- On a three-jaw gripper, this part seats a turned blank squarely and pushes it into the lathe's chuck.
- Plunger: on the gripper's axis, sprung, with a 10 mm end face tapped M5 and 10 mm of travel. It does not turn.
- Blank: 86 mm outside, with a 50 mm recess, 8 deep, in the face that is pushed.
- Other parts: up to 136 mm across, with the fingers moved outward.
- Fingers: three at 0°, 120° and 240°, 16 mm thick, centred 51 mm from the axis on the blank.
- Chips and coolant must not collect behind the blank.
- Two grippers on each robot, so 4,000 a year.

The blank can be touched only between radius 25 and 43 mm, since its middle is recessed. A full disc would foul the fingers and trap chips. Three arms reach that ring and leave the rest open.

They stand at 60°, 180° and 300°, midway between the fingers, and clear them by about 30 mm. Three arms give the blank a wide, square seat. Each reaches 66 mm from the centre, so the same piece also backs parts of 136 mm.

The arms are 13 mm wide with round ends and join a hub of 34 mm. One 5.5 mm hole takes the M5 screw, whose grip alone keeps the arms at their angle. A button head would stand 2.75 mm proud. The blank's recess is 8 mm deep and would clear it, but a part with a flat back would rock on the head. The hole is therefore countersunk to 10.4 mm, on the side of the blank, for a cross-recessed countersunk M5 screw, whose head is 2.7 mm high and lies flush in the 3 mm sheet. The head of a hexagon socket one is 3.1 mm high and could jam on the plunger before it grips the star.

A flat shape like this is laser-cut from 3 mm sheet without tooling, and its hole is then countersunk on a drill press. Stainless 304 needs no coating that the blanks could rub off. Tumbling removes the burrs, which would mark them.

The model, in build123d:

```python
"""Pusher star."""

from math import hypot
from build123d import *

STAR_R = 66
STAR_T = 3
SINK_D = 10.4  # 90 degree countersink for a cross-recessed M5 screw, flush on the side of the blank
METRIC = {3: (0.5, 3.4, 5.5, 2.5, 6.5), 4: (0.7, 4.5, 7, 3, 8), 5: (0.8, 5.5, 8.5, 4, 10), 6: (1, 6.6, 10, 5, 11),
          8: (1.25, 9, 13, 6, 15), 10: (1.5, 11, 16, 8, 18), 12: (1.75, 13.5, 18, 10, 20), 16: (1.5, 18, 24, 14, 26)}  # by thread size: pitch, clearance hole, head, key, counterbore; M16 is a fine thread

with BuildPart() as star:
    with BuildSketch() as arms:
        Circle(17)
        with PolarLocations(STAR_R / 2, 3, 60):
            SlotOverall(STAR_R, 13)
        fillet([v for v in arms.vertices() if abs(hypot(v.X, v.Y) - 17) < 0.01 and abs(v.Y) > 1], 5)
    extrude(amount=STAR_T)
    with Locations((0, 0, STAR_T)):
        CounterSinkHole(METRIC[5][1] / 2, SINK_D / 2, counter_sink_angle=90)

result = star.part
```
